An obstacle scanner sits low on the nose of a warehouse tug, where pallets and cart legs can strike it. Two equal guards, one above the other, must take such knocks. Lengths run forwards from the upright face of the steel bracket that carries them.

- Scanner: 62 mm wide, with a round nose of 31 mm radius about a point 44 mm ahead of the face.
- The scanner is lowered in from above, through both guards.
- The guards' undersides lie 91 and 120 mm above the floor. The scanner looks out between them, from 98 to 119 mm.
- A contact bumper's skin lies 105 mm ahead. The guards must stay at least 15 mm behind it.
- Load: the vehicle's full push, 720 N, on one guard, from the front or sideways at its front end.

Quantity: 400 a year.

A flat hoop round the scanner takes the knock and leaves its view free. It is laser cut from 6.35 mm S355 and welded by the ends of its two arms to the bracket. Its thickness leaves more than 22 mm open between the guards. S355 gives more reserve than mild steel for blows harder than a steady push.

The hoop is 84 mm wide and reaches 85 mm forwards. That is 10 mm beyond the scanner's nose and 20 mm behind the bumper. The opening follows the scanner with 0.5 mm of play, so the scanner drops through. A weld bead on the arms' inner sides would block it: they are welded outside, above and below only. The model's heading says so too. The bracket ends 0.65 mm above the upper guard, too little for a fillet, so the top bead there is laid flat across the joint.

This leaves arms 10.5 mm wide and a front web of 9.5 mm at its thinnest. A push of 720 N on the web, over 73.5 mm between the arms, gives 13.2 N m on 95.5 mm³, or 139 MPa. The same push sideways bends each arm with about 130 MPa.

The front corners are rounded to 12 mm, so that they slide off what they touch.

The model, in CadQuery:

```python
"""Scanner guard.

The arms end on y = 0, the bracket's face; forwards is -y, and the underside lies on z = 0.
APRON_Y, GUARD_FRONT and SCANNER_Y count from a line 8.96 mm ahead of that face.
Weld the arms' ends outside, above and below only: the scanner drops through between them.
"""

import cadquery as cq

GA11 = 3.04
PLATE_6 = 6.35
APRON_Y = 12
GUARD_HALF = 42
GUARD_FRONT = -76
GUARD_R = 12
SCANNER_W = 62
SCANNER_Y = -35

SCANNER_BACK = APRON_Y - GA11

deep, nose = SCANNER_BACK - GUARD_FRONT, SCANNER_Y - SCANNER_BACK
opening = (
    cq.Workplane("XY")
    .slot2D(SCANNER_W + 1 - 2 * nose, SCANNER_W + 1, 90)
    .extrude(PLATE_6)
)
guard = (
    cq.Workplane("XY", origin=(0, -deep, 0))
    .box(2 * GUARD_HALF, deep, PLATE_6, centered=(True, False, False))
    .edges("|Z and <Y")
    .fillet(GUARD_R)
    .cut(opening)
)

result = guard
```
